In a buoy's lantern, a lamp board stands on tall posts inside the lens, above the battery. This part holds the posts, and lets the lamp be drawn out from below without unsealing the lens.

Measured from the lantern's axis:
- It seats from below in a recess 125 mm across and 6 deep, round an open bore of 96 mm. The recess has M3 threads on a 110 mm circle, at 30, 150 and 270 degrees.
- Three posts with M3 studs, 6 mm long, stand on an 80 mm circle, at 90, 210 and 330 degrees. The lamp board on them is 90 mm across.
- The battery's lead and plug pass through the middle; allow 35 mm.
- A sponge pad, 100 mm across, presses on the underside and steadies the battery: up to 45 N if the buoy is knocked down.
- Closed housing, cold and sometimes damp. Twelve a year.

This is a flat ring with a handful of holes, so it is cut by laser from acetal sheet, then drilled and tapped. Acetal holds a small thread well, does not corrode in damp air and insulates.

The ring is 124 mm across, 0.5 mm clear of the recess all round, and 6 mm thick, so it ends flush with the recess's mouth. The same 6 mm gives the post studs thread over their whole length.

It rests on the ledge outside the 96 mm bore. The three screw holes, 3.4 mm, lie over that ledge and outside the sponge pad, so their heads do not dig into it. A push of 45 N presses the ring against the ledge, so the screws carry only the weight of ring and lamp.

The posts stand inside the bore, and the 90 mm board clears it by 3 mm all round, so the whole lamp passes through it. They sit 60 degrees from the screws, which leaves the most plastic between holes. The middle is open by 44 mm, for the lead and its plug.

The model, in build123d:

```python
"""Flasher carrier."""

from math import cos, radians, sin
from build123d import *

CLEAR = {3: 3.4, 4: 4.5, 5: 5.5, 6: 6.6, 8: 9, 12: 13.5}  # ISO 273 clearance holes
CARRIER_D = 124
CARRIER_T = 6
CARRIER_HOLE = 44
CARRIER_SCREW_R = 55
FLASHER_HOLE_R = 40


def polar(radius, angle):
    return radius * cos(radians(angle)), radius * sin(radians(angle))


def circle_of(radius, count, start=0):
    return [polar(radius, start + k * 360 / count) for k in range(count)]


def annulus(outside, bore, plane=Plane.XY):
    with BuildSketch(plane) as section:
        Circle(outside / 2)
        Circle(bore / 2, mode=Mode.SUBTRACT)
    return section.sketch


def ring(outside, bore, height, bottom=0):
    with BuildPart() as part:
        extrude(annulus(outside, bore, Plane.XY.offset(bottom)), height)
    return part.part


FLASHER_HOLES = circle_of(FLASHER_HOLE_R, 3, 90)
CARRIER_SCREWS = circle_of(CARRIER_SCREW_R, 3, 30)


def carrier_blank():
    return ring(CARRIER_D, CARRIER_HOLE, CARRIER_T)


with BuildPart() as part:
    add(carrier_blank())
    with Locations(*CARRIER_SCREWS):
        Hole(CLEAR[3] / 2)
    with Locations(*FLASHER_HOLES):
        Hole(1.5)

result = part.part
```
